A service hatch in the underside of an electric water heater needs a cover that only opens with a tool. The hatch is 270 mm wide and 330 mm deep with 8 mm corners, in a 2 mm base plate 14 mm above the bench; measured from the hatch's centre, two M5 nuts sit on top of the plate at 50 mm left and right, 178 mm to the rear, and rubber feet begin 174 mm to each side. It carries no more than loose wiring, gets splashed, comes off for each service with the unit tipped, and 2,000 are needed a year.

With nuts only at the rear, the front must hold itself. I laser cut the cover from 1 mm 304 stainless and fold up two 12 mm flanges, which stiffen it and stand inside the hatch with 1 mm of play each side. The plate is 370 mm long, so it laps 20 mm under the base at front and rear.

At the front each flange runs on into a tongue that reaches about 9 mm over the base plate at the hatch's rounded corner, 0.6 mm above it. To take the cover off, one removes two M5 screws, slides it 14 mm back and lowers it. The flanges therefore stop 22 mm short of the hatch's rear edge: after the slide they have only just reached the start of its rounded corners. The screws sit in 5.5 mm slots that are open at the rear edge.

CAD program (FreeCAD, mm):

```python
"""Bottom cover."""

import FreeCAD as App
import Part
from FreeCAD import Vector

T = 1
THICK = 2
M5_CLEAR = 5.5
HATCH_W = 270
HATCH_D = 330
HATCH_R = 8
COVER_W, COVER_FLANGE, COVER_LAP, TONGUE = HATCH_W - 2, 12, 20, 14
COVER_SCREW_X, COVER_SCREW_Y = 50, 178
COVER_SCREWS = [(-COVER_SCREW_X, COVER_SCREW_Y), (COVER_SCREW_X, COVER_SCREW_Y)]


def rounded_block(width, length, height, radius):
    """A block with its two long bottom edges rounded."""
    block = Part.makeBox(width, length, height, Vector(-width / 2, 0, 0))
    edges = [e for e in block.Edges if e.BoundBox.ZMax < 0.01 and e.BoundBox.XLength < 0.01]
    return block.makeFillet(radius, edges)


def channel(width, height, t, length):
    """A U that stands on its back, by its outside sizes."""
    inside = rounded_block(width - 2 * t, length, height, t).translated(Vector(0, 0, t))
    return rounded_block(width, length, height, 2 * t).cut(inside)


COVER_FRONT, COVER_BACK = -HATCH_D / 2 + HATCH_R, HATCH_D / 2 - HATCH_R - TONGUE  # ends of the cover's flanges
TONGUE_Z = T + THICK + 0.6


def cover_plate():
    width, depth = COVER_W - 5 * T, HATCH_D + 2 * COVER_LAP
    plate = Part.makeBox(width, depth, T, Vector(-width / 2, -depth / 2, 0))
    plate = plate.makeFillet(3, [e for e in plate.Edges if e.BoundBox.ZLength > T / 2])
    # the screw slots run out through the back edge
    for x, y in COVER_SCREWS:
        plate = plate.cut(Part.makeCylinder(M5_CLEAR / 2, T + 2, Vector(x, y, -1)))
        plate = plate.cut(Part.makeBox(M5_CLEAR, COVER_LAP, T + 2, Vector(x - M5_CLEAR / 2, y, -1)))
    return plate


flanges = channel(COVER_W, COVER_FLANGE, T, COVER_BACK - COVER_FRONT).translated(Vector(0, COVER_FRONT, 0))
result = cover_plate().fuse(flanges)

for s in (-1, 1):
    tongue = Part.makeBox(
        T, TONGUE, COVER_FLANGE - TONGUE_Z,
        Vector(s * (COVER_W - T) / 2 - T / 2, COVER_FRONT - TONGUE, TONGUE_Z),
    )
    result = result.fuse(tongue)

result = result.removeSplitter()
Part.show(result)
```
